- Guides a fibre plug's 1.25 ferrule onto a fixed fibre stub and carries the stub's optical unit. Two per module, 200,000 a year.
- Datum: the end that faces the plug; depths in mm.
- Split sleeve, 1.62 outside and 5 long, at 1.5–6.5. It must stay in when the plug is withdrawn.
- Stub holder, 2.03 diameter and 2.4 long, pressed in from behind; front face at 6.6.
- Casing: 3.0 wide saddles at 3.2–3.85 and 5.45–7.1, with a wider groove between them, 4.3 high, that must take the plug's push of 10 N.
- A rubber seal fills the front of that groove, up to 4.6.
- Welding ring, bore 2.9, at 8.0–9.6. It must slide before it is laser welded to the rear end. The optical unit's face is at 9.6 and needs room to move in focusing.

Everything here is round and on one axis, and the rear end must weld to a ring, so the part is turned from stainless 304 bar.

The barrel is 2.9, to drop into the 3.0 saddles. A flange 4.0 across and 0.8 thick, at 4.6–5.4, presses the seal in front and passes the plug's push to the groove's rear wall.

The sleeve must spring open on the ferrule, so its bore is 1.7, which leaves 0.08. The bore is opened from the rear and stops short of the mouth. That leaves a 1.4 lip, which lets the ferrule through and keeps the sleeve in. A mouth flared to 1.9 leads the ferrule in.

A reamed 2.0 socket, 2.4 deep, grips the 2.03 holder and sets its depth. The rear 1.6 of the outside is reduced to 2.87, so that the ring slides. The part ends at 9.0, which leaves 0.6 to the optical unit for focusing.

CAD program (CadQuery, mm):

```python
"""Receptacle. Drilled from the foot, so that a lip stays at the mouth.

The mouth is at z = 0 and the foot lies toward -z. SLOT_END, BARREL_Y and FOOT_Y are measured from the module's front.
"""

from math import radians, tan
import cadquery as cq

SLOT_END = 15.8
BARREL_D, BARREL_Y, MOUTH_D = 2.9, 10.4, 1.9
LIP_D, LIP_L, BORE_D = 1.4, 1.35, 1.7  # the lip keeps the sleeve in when a plug is pulled
FLANGE_D, FLANGE_L, FOOT_D, FOOT_L, FOOT_Y = 4, 0.8, 2.87, 1.6, 19.4
SOCKET_D = 2
HOLDER_L = 2.4

FLANGE_Z, RECEPTACLE_L = BARREL_Y - SLOT_END + FLANGE_L, FOOT_Y - BARREL_Y
RECEPTACLE_OUTSIDE = [
    (BARREL_D / 2 - 0.1, 0),
    (BARREL_D / 2, -0.1),
    (BARREL_D / 2, FLANGE_Z),
    (FLANGE_D / 2, FLANGE_Z),
    (FLANGE_D / 2, FLANGE_Z - FLANGE_L),
    (BARREL_D / 2, FLANGE_Z - FLANGE_L),
    (BARREL_D / 2, FOOT_L - RECEPTACLE_L),
    (FOOT_D / 2, FOOT_L - RECEPTACLE_L),
    (FOOT_D / 2, -RECEPTACLE_L),
]

point, socket = 1 / (2 * tan(radians(70))), HOLDER_L - RECEPTACLE_L

result = (
    cq.Workplane("XZ")
    .polyline([
        *RECEPTACLE_OUTSIDE,
        (SOCKET_D / 2, -RECEPTACLE_L),
        (SOCKET_D / 2, socket),
        (BORE_D / 2, socket),
        (BORE_D / 2, -LIP_L - (BORE_D - LIP_D) * point),
        (LIP_D / 2, -LIP_L),
        (LIP_D / 2, (LIP_D - MOUTH_D) / 2),
        (MOUTH_D / 2, 0),
    ])
    .close()
    .revolve(360, (0, 0, 0), (0, 1, 0))
)
```
